A shoe that guides the strip's edge on to a core hangs on this swinging arm, which an operator lifts by 25° to reach the core. From the pivot, a hardened 10 mm pin 32 mm long, fixed in the arm, turns in the cheeks of a post, whose slot is 15.98 mm wide; 200 mm down the arm, the shoe's own 8 mm pin lies parallel to it and must slide sideways and lock, also when its end comes only 8 mm into the arm, as it does for the narrowest strip. A bracket for the rest screw sits on top between 34 and 92 mm from the pivot, a ledge in the post from 2.5 mm behind the pivot stops the raised arm's underside, the strip pushes sideways with 30 N, and 30 arms a year are required.

Bright square bar of 15.875 mm fits the slot with 0.1 mm of play and needs no milling, only sawing to 222 mm, drilling, reaming and tapping. S235 is strong enough: 30 N at 200 mm stresses it to 24 N/mm² at the pivot hole, a tenth of its yield point, and bends the arm by 0.07 mm.

The pivot hole is reamed to 9.97 mm, so the hardened pin is pressed in and turns in the post's cheeks. Behind it, 10 mm of tail reaches over the ledge and stops the raised arm.

The hole for the shoe's pin is 8.03 mm, an easy slide. An M5 set screw from the arm's end locks it. That thread lies 3 mm off the arm's middle, toward the shoe, so the screw still bears on a pin that reaches only part of the way in.

Two 5.5 mm holes, 42 and 82 mm from the pivot, take the bracket's screws from below.

The part in CadQuery (millimetres):

```python
"""Edge arm. Drawn level, about its pivot."""

import cadquery as cq

CLEARANCE = {3: 3.4, 4: 4.5, 5: 5.5, 6: 6.6, 8: 9, 10: 11, 12: 13.5, 16: 17.5, 20: 22}

DOWEL_GRIP = 0.03  # a hole that holds a dowel is reamed so much under size
EDGE_BAR = 15.875
EDGE_L = 200
EDGE_TAIL = 10
EDGE_PIN_D = 10
RIDER_SCREW_D = 5
RIDER_SCREW_SPOTS = [(0, -82), (0, -42)]
SHOE_GRUB_D = 5
SHOE_GRUB_L = 8
SHOE_GRUB_SEAT = -EDGE_L - 12  # the arm's end
SHOE_GRUB_SPOT = (-3, 0)  # toward the shoe, so that the screw still bears on a pin that is only 8 mm in

bar = cq.Workplane("XY", origin=(0, SHOE_GRUB_SEAT, 0)).box(
    EDGE_BAR, EDGE_TAIL - SHOE_GRUB_SEAT, EDGE_BAR, centered=(True, False, True)
)

pivot_bore = cq.Workplane("YZ").circle((EDGE_PIN_D - DOWEL_GRIP) / 2).extrude(EDGE_BAR, both=True)
shoe_bore = cq.Workplane("YZ").center(-EDGE_L, 0).circle(8.03 / 2).extrude(EDGE_BAR, both=True)

# Clearance holes for a set of screws
rider_holes = (
    cq.Workplane("XY")
    .pushPoints(RIDER_SCREW_SPOTS)
    .circle(CLEARANCE[RIDER_SCREW_D] / 2)
    .extrude(EDGE_BAR, both=True)
)

# Holes for set screws: tapped into the bore
grub_hole = (
    cq.Workplane("XZ", origin=(0, SHOE_GRUB_SEAT, 0))
    .center(*SHOE_GRUB_SPOT)
    .circle(SHOE_GRUB_D / 2)
    .extrude(-(SHOE_GRUB_L + 1.5))
)

result = bar.cut(pivot_bore).cut(shoe_bore).cut(rider_holes).cut(grub_hole)
```
